In a drone's camera mount, this part carries the camera head and rolls with it. Origin: on the tilt axis, x to the left, y to the rear, z up, in mm.

- Roll motor behind: its face at y = 51, axis at x = 1, with four M2.5 threads on a 17 circle and an 8.8 pilot.
- Tilt motor: stands on a face at x = 53, axis at y = z = 0, with four M2.5 threads on a 25 circle and a 14.8 pilot. Its own leads come out at y = 11, midway between two threads.
- The far bearing's arm joins at x = -45. Key slot 6.2 wide at y = 46, z = 1.5; M3 screws 4.5 above and below.
- The head sweeps to y = 39.
- Leads pass from one hollow motor shaft to the other, and are laid before closing.
- At 36° of roll, nothing behind y = 19 may hang lower than z = -36. From there forward the limit slopes down to z = -52 at y = 10.
- Head 0.35 kg; motor torque 0.1 N·m. Outdoors; 150 a year.

The leads have to turn a corner between two motors, so the part is a hollow elbow, open at the front and at the outer side for flat covers. Printing in ASA makes the inner duct without a mould.

The cross beam runs from y = 41 to 51, clear of the head, and is 20 mm high. The tilt motor's arm is 8 mm thick. Both motors stand on webs 2.5 mm thick, with holes for their screws and pilots, and a slot for the tilt motor's own leads. Most of the other walls are about 2 mm thick. A gusset stiffens the inner corner between beam and arm.

The lower heel of the motor arm is cut to the two planes that it would cross at 36° of roll. The inner wall follows that cut, so the hollow stays closed there.

At x = -45 a 6 mm key locates the far arm, and two bores take M3 inserts. That side stays open until the head is in. A 2 mm hole under the roll hub drains dew. It does not drain the tilt motor's arm, whose hollow reaches about 12 mm below the duct, so with that hole alone water would stand there under the motor's opening. The arm therefore has two more 2 mm holes through its underside, at x = 58 and y = ±5, one on each side of the screw pillar.

CAD program (build123d, mm):

```python
"""Yoke."""

import math
from build123d import *

LEG_BAR = 80
GIMBAL_Z = 119
ROLL_ASIDE = 1
ROLL_RANGE = 36
TORQUER_HEIGHT = 14
STATOR_BOLTS = 25
ROTOR_BOLTS = 17
TORQUER_LEAD = (11, 0)
WEB, WIRE_HOLE, PILOT_HOLE, LEAD_SLOT = 2.5, 9, 15, 4  # the wall that a gimbal motor is screwed to, and its holes for the motor's pilots and leads
YOKE_FRONT = 41
YOKE_BACK = 51
YOKE_HEIGHT = 34
YOKE_OUTER = 61
IDLER_INNER = -45
YOKE_BEAM, YOKE_CORNER, YOKE_GUSSET, YOKE_COVER = 20, 19, 11.5, (-37, 41)
IDLER_KEY, IDLER_KEY_Z, IDLER_PITCH = (2, 6, 2), 1.5, 9
HEEL_Y, IDLER_HEEL_Y, HEEL_ROOM = (10, 19), (5, 14), 3  # the lower heels of yoke and far arm are bevelled, to pass the drone's parts below them
YOKE_DUCT = ((37, 43), (41.6, 43), (55.5, 29.1), (55.5, 27), (59.8, 27), (59.8, 31), (43.3, 47.5), (37, 47.5))  # for the wires, round the corner
HANGER_FACE = YOKE_BACK + TORQUER_HEIGHT
HEAD_RIGHT = 39
YOKE_INNER = HEAD_RIGHT + TORQUER_HEIGHT
UP, DOWN, AHEAD, ASTERN, LEFT, RIGHT = (0, 0, 1), (0, 0, -1), (0, -1, 0), (0, 1, 0), (1, 0, 0), (-1, 0, 0)
HANGING = (Align.CENTER, Align.CENTER, Align.MAX)


def facing(point, way=UP):
    """A place whose z axis points that way: the face that a screw's head bears on, or the mouth of a hole."""
    return Plane(origin=point, z_dir=way).location


def circle(diameter, count, start=0):
    return [(diameter / 2 * math.cos(a := math.radians(start + 360 * k / count)), diameter / 2 * math.sin(a)) for k in range(count)]


def bolts(place, spots, z=0, way=UP):
    return [place * facing((x, y, z), way) for x, y in spots]


def holes(places, diameter, depth):
    with Locations(*places):
        Cylinder(diameter / 2, depth, align=HANGING, mode=Mode.SUBTRACT)


def bosses(places, diameter, depth):
    with Locations(*places):
        Cylinder(diameter / 2, depth, align=HANGING)


def pillars(places, width, depth):
    """Square pillars, left standing in a room that is cut out later."""
    with Locations(*places):
        Box(width, width, depth, align=HANGING, mode=Mode.SUBTRACT)


def block(xs, ys, zs, mode=Mode.ADD):
    with Locations((sum(xs) / 2, sum(ys) / 2, sum(zs) / 2)):
        Box(abs(xs[1] - xs[0]), abs(ys[1] - ys[0]), abs(zs[1] - zs[0]), mode=mode)


def outline(corners):
    """A face through the corners (x, y) or (x, y, radius)."""
    with BuildSketch() as sketch:
        Polygon(*[corner[:2] for corner in corners], align=None)
        for x, y, *radius in corners:
            if radius:
                fillet(sketch.vertices().sort_by_distance((x, y, 0))[0], radius[0])
    return sketch.sketch


def prism(plane, face, depth, mode=Mode.ADD, both=False):
    extrude(plane * face, amount=depth, dir=plane.z_dir, both=both, mode=mode)


ROLL_MOTOR = Plane((0, HANGER_FACE, 0), x_dir=LEFT, z_dir=AHEAD).location
TILT_MOTOR = Plane((YOKE_INNER, 0, 0), x_dir=ASTERN, z_dir=RIGHT).location
STATOR_SPOTS = circle(STATOR_BOLTS, 4, 45)
ROTOR_SPOTS = circle(ROTOR_BOLTS, 4, 45)
YOKE_SIDE_SCREWS = [facing((YOKE_OUTER, 0, side * (YOKE_HEIGHT / 2 - 3.7)), LEFT) for side in (1, -1)]
YOKE_FRONT_SCREWS = [facing((x, YOKE_FRONT, z), AHEAD) for x, z in ((-33, 0), (37.5, 6.5), (37.5, -6.5))]
IDLER_JOINT = Pos(IDLER_INNER, (YOKE_FRONT + YOKE_BACK) / 2, IDLER_KEY_Z)
IDLER_SCREWS = [IDLER_JOINT * facing((0, 0, side * IDLER_PITCH / 2), RIGHT) for side in (1, -1)]


def stator_opening():
    """Takes the pilot of a gimbal motor's base; the motor's plugs pass it, and their leads slide into the slot."""
    with BuildSketch() as opening:
        Circle(PILOT_HOLE / 2)
        SlotCenterPoint((TORQUER_LEAD[0] / 2, 0), TORQUER_LEAD, LEAD_SLOT)
    return opening.sketch


def rotor_seat(motor):
    """Screw holes and the hole for the pilot in the web that a gimbal motor's bell stands on."""
    holes(bolts(motor, ROTOR_SPOTS, TORQUER_HEIGHT + WEB), 2.8, WEB)
    holes(bolts(motor, [(0, 0)], TORQUER_HEIGHT + WEB), WIRE_HOLE, WEB)


def stator_seat(motor):
    holes(bolts(motor, STATOR_SPOTS), 2.8, WEB)
    prism(Plane(motor), stator_opening(), -WEB, Mode.SUBTRACT)


def yoke_side(inset=0):
    """The yoke's motor arm, seen from the side (y, z): it tapers from the motor to the beam."""
    radius, back, half = YOKE_HEIGHT / 2 - inset, YOKE_BACK - YOKE_CORNER - 2 * inset, YOKE_BEAM / 2 - inset
    touch = math.atan2(half, back) + math.acos(radius / math.hypot(half, back))
    y, z = radius * math.cos(touch), radius * math.sin(touch)
    with BuildSketch() as side:
        with BuildLine():
            Polyline((y, -z), (back, -half), (back, half), (y, z))
            ThreePointArc((y, z), (-radius, 0), (y, -z))
        make_face()
    return side.sketch


def heel_relief(side, wall=0):
    """What the drone's parts below would meet of the heel on that side of the yoke, at the end of the roll."""
    top, (start, full) = LEG_BAR + HEEL_ROOM + wall - GIMBAL_Z, [y - wall for y in (HEEL_Y if side > 0 else IDLER_HEEL_Y)]
    with BuildPart(mode=Mode.PRIVATE) as relief:
        prism(Plane.YZ, outline([(start, top - 16), (full, top), (YOKE_BACK + 1, top), (YOKE_BACK + 1, top - 16)]), side * YOKE_OUTER)
    return Rot(0, -side * ROLL_RANGE, 0) * relief.part


half, knee, hub = YOKE_BEAM / 2, YOKE_BACK - YOKE_CORNER, facing((ROLL_ASIDE, YOKE_FRONT, 0), AHEAD)
beam = [(IDLER_INNER, YOKE_FRONT), (YOKE_INNER - YOKE_GUSSET, YOKE_FRONT), (YOKE_INNER, YOKE_FRONT - YOKE_GUSSET), (YOKE_OUTER, YOKE_FRONT - YOKE_GUSSET), (YOKE_OUTER, knee),
        (YOKE_OUTER - YOKE_CORNER, YOKE_BACK, 4), (IDLER_INNER, YOKE_BACK)]
with BuildPart() as room:
    prism(Plane.YZ.offset(YOKE_INNER + WEB), yoke_side(1.8), YOKE_OUTER - YOKE_INNER)
    block((0, YOKE_COVER[1] - 2), (YOKE_FRONT, YOKE_BACK - WEB), (2 - half, half - 2))
    bosses([hub], YOKE_HEIGHT - 4, YOKE_BACK - YOKE_FRONT - WEB)
    prism(Plane.XY.offset(-3), outline(YOKE_DUCT), 9.5)
    pillars(YOKE_SIDE_SCREWS, 7, 10)
    pillars(YOKE_FRONT_SCREWS, 6, 10)
    add(heel_relief(1, 1.2), mode=Mode.SUBTRACT)
with BuildPart() as yoke:
    prism(Plane.XY, outline(beam), half, both=True)
    prism(Plane.YZ.offset(YOKE_INNER), yoke_side(), YOKE_OUTER - YOKE_INNER)
    bosses([hub], YOKE_HEIGHT, YOKE_BACK - YOKE_FRONT)
    with Locations(IDLER_JOINT):  # locates the idler arm
        Box(2 * IDLER_KEY[0], *IDLER_KEY[1:])
    chamfer(yoke.faces().sort_by(Axis.X)[0].edges(), 0.4)
    add([room.part, heel_relief(1)], mode=Mode.SUBTRACT)
    rotor_seat(Pos(ROLL_ASIDE, 0) * ROLL_MOTOR)
    stator_seat(TILT_MOTOR)
    holes(YOKE_SIDE_SCREWS + YOKE_FRONT_SCREWS, 1.7, 6.5)
    holes(IDLER_SCREWS, 4, 7)
    holes([facing((x, y, -YOKE_HEIGHT / 2), DOWN) for x, y in ((ROLL_ASIDE, YOKE_FRONT + 4), (YOKE_OUTER - 3, 5), (YOKE_OUTER - 3, -5))], 2, 4)  # drains: one under the roll hub, two beside the motor arm's lower pillar

result = yoke.part
```
